In a motorised cabinet lock, a turning worm drives this nut, and the nut pushes a spring-loaded catch. Take the worm's axis as the datum.

- Worm: M6 × 1, brass, 15 mm long.
- Travel: 4.2 mm, plus 0.6 mm of overrun at each end; 20 N of thrust.
- Along the axis there are 10.7 mm between the catch's face and the upper stop; 0.6 mm of this is for the overrun and 0.2 mm for clearance to the catch.
- A channel behind the axis keeps it from turning: 12.8 mm wide at its floor, which lies 8.3 mm from the axis.
- The catch offers two flat fork arms, 4.9 mm either side of the axis. The push must not cock the nut.
- A sensor reads the nut's position from a 4 × 3 mm magnet, 6.6 mm to one side of the axis and 1.5 mm towards the front.
- Should run without grease, indoors.
- 20,000 a year.

Acetal runs dry on brass, and 20 N is little for an M6 thread, so the nut is moulded in acetal with a cored hole that is then drilled and tapped. The body is 10.4 mm across and 9.3 mm long, which uses the room there is and guides the nut well on the worm.

A foot 12.4 mm wide reaches back into the channel and stops 0.5 mm short of its floor. It has at least 0.2 mm of play on each side, so it resists turning without binding.

Two pips, 0.6 mm high, stand 4.9 mm either side of the axis and level with it. The catch's reaction therefore passes through the worm's axis and doesn't tip the nut. A side boss holds the magnet in a 3.92 mm hole, a press fit, with a 2.6 mm hole behind it.

CAD program (FreeCAD, mm):

```python
"""Nut."""

import math

import FreeCAD as App
import Part
from FreeCAD import Vector

DRAFT = 1
PLATE = 2
TUB_BACK = (-13.3, -11.2)
CRUSH = 0.08
MAGNET = (4, 3)
OVERRUN = 0.6
CATCH_HIGH = -76.5
MOTOR_Y = -64
MOTOR_Z = -3
WORM_D = 6
FORK_X = 4.9
PIP = 0.6
NUT_HALF = 6.2
NUT_STOP = MOTOR_Y - 1.8
NUT_Y = CATCH_HIGH + 0.2 + PIP
NUT_L, NUT_MAGNET = NUT_STOP - OVERRUN - NUT_Y, (-6.6, -1.5, 4.4)
TUB_FLOOR = TUB_BACK[0] + PLATE

UP = Vector(0, 0, 1)
DOWN = Vector(0, 0, -1)


def pair(x, y):
    return [(-x, y), (x, y)]


def drafted(radius, height, base, direction=UP, draft=DRAFT, angle=360):
    """A round boss that narrows away from its base."""
    top = radius - height * math.tan(math.radians(draft))
    return Part.makeCone(radius, top, height, base, direction, angle)


def prism(points, direction):
    return Part.Face(Part.makePolygon(points + points[:1])).extrude(direction)


x, y, z = NUT_MAGNET
low, high = -2, MOTOR_Z - TUB_FLOOR - 0.5

# foot, which runs in the channel
foot_h, corner_r = 3, 1
inset = foot_h * math.tan(math.radians(DRAFT))
inner_x = NUT_HALF - corner_r
inner_low, inner_high = low + corner_r, high - corner_r
across = prism(
    [
        Vector(-NUT_HALF, inner_low, 0),
        Vector(NUT_HALF, inner_low, 0),
        Vector(NUT_HALF - inset, inner_low, foot_h),
        Vector(-NUT_HALF + inset, inner_low, foot_h),
    ],
    Vector(0, inner_high - inner_low, 0),
)
along = prism(
    [
        Vector(-inner_x, low, 0),
        Vector(-inner_x, high, 0),
        Vector(-inner_x, high - inset, foot_h),
        Vector(-inner_x, low + inset, foot_h),
    ],
    Vector(2 * inner_x, 0, 0),
)
corners = []
for corner_x, corner_y, turn in [
    (inner_x, inner_high, 0),
    (-inner_x, inner_high, 90),
    (-inner_x, inner_low, 180),
    (inner_x, inner_low, 270),
]:
    corner = drafted(corner_r, foot_h, Vector(0, 0, 0), angle=90)
    corner.rotate(Vector(0, 0, 0), UP, turn)
    corner.translate(Vector(corner_x, corner_y, 0))
    corners.append(corner)
foot = across.multiFuse([along] + corners).removeSplitter()

barrel = drafted(10.4 / 2, NUT_L, Vector(0, 0, 0))
holder = drafted((MAGNET[0] + 2.8) / 2, z + MAGNET[1], Vector(x, y, 0))

# pips, which bear on the catch's fork
pips = [
    drafted(2.2 / 2, PIP, Vector(px, py, 0), DOWN, draft=10)
    for px, py in pair(FORK_X, 0)
]

magnet = Part.makeCylinder((MAGNET[0] - CRUSH) / 2, MAGNET[1], Vector(x, y, z))
magnet_hole = drafted(2.6 / 2, z, Vector(x, y, z), DOWN)
worm = Part.makeCylinder(WORM_D / 2, NUT_L)

result = (
    foot.fuse(barrel)
    .fuse(holder)
    .multiFuse(pips)
    .cut(magnet)
    .cut(magnet_hole)
    .cut(worm)
    .removeSplitter()
)
Part.show(result)
```
